- Keeps a cord guide from rolling round a gloved finger. The band lies inside the glove, under the guide.
- Datum: the finger's axis, at the guide's middle.
- The glove has 9.0 mm outside radius there and is 0.7 mm thick. The finger itself is 15.8 mm across.
- The cord runs 12.6 mm above the axis with up to 25 N. The joints' axes lean by up to 12° from square to the finger, so the cord pulls sideways with up to 7 N.
- An 8 mm wide tape along the palm side is sewn to the band.
- The nearest joint line is 8 mm away.
- Worn most of the day, and washed.
- 80 a year.

A side pull of 7 N at 12.6 mm tries to turn the guide, and loose knit would let it go. A snug ring sewn to the glove ties the guide's footing to the finger.

The ring is elastic tape, 0.5 mm thick. Its outside radius is 8.3 mm, to lie against the knit, which leaves 15.6 mm inside for a 15.8 mm finger. So it is stretched by only about 1%, which keeps it in place without choking the finger over a day, but can't hold the guide alone: 7 N at 12.6 mm is 88 N·mm, and at a friction of 0.5 that would take 56 kPa on the skin.

The cord's own press must do the rest. It pulls aside with 7 N only round a joint that is bent square, and then also presses the guide down with about 24 N. On skin 7.9 mm from the axis, plain elastic with a friction of 0.3 to 0.5 turns this into a hold of 57 to 95 N·mm, so the guide may still roll. The tape must therefore be elastic with a silicone face toward the skin: at a friction of about 0.8 it holds 150 N·mm.

It is 8 mm wide, the same as the tape that is sewn across it. Its edges then stay 4 mm from the nearest joint line and don't bunch when the finger closes.

The tape is cut to the finger's girth, about 50 mm along its middle, and closed to a ring.

The part in CadQuery (millimetres):

```python
"""Medium band."""

import cadquery as cq

KNIT = 0.7
TAPE_W = 8
TAPE_T = 0.5
radius = 9

result = (
    cq.Workplane("YZ")
    .circle(radius - KNIT)
    .circle(radius - KNIT - TAPE_T)
    .extrude(TAPE_W / 2, both=True)
)
```
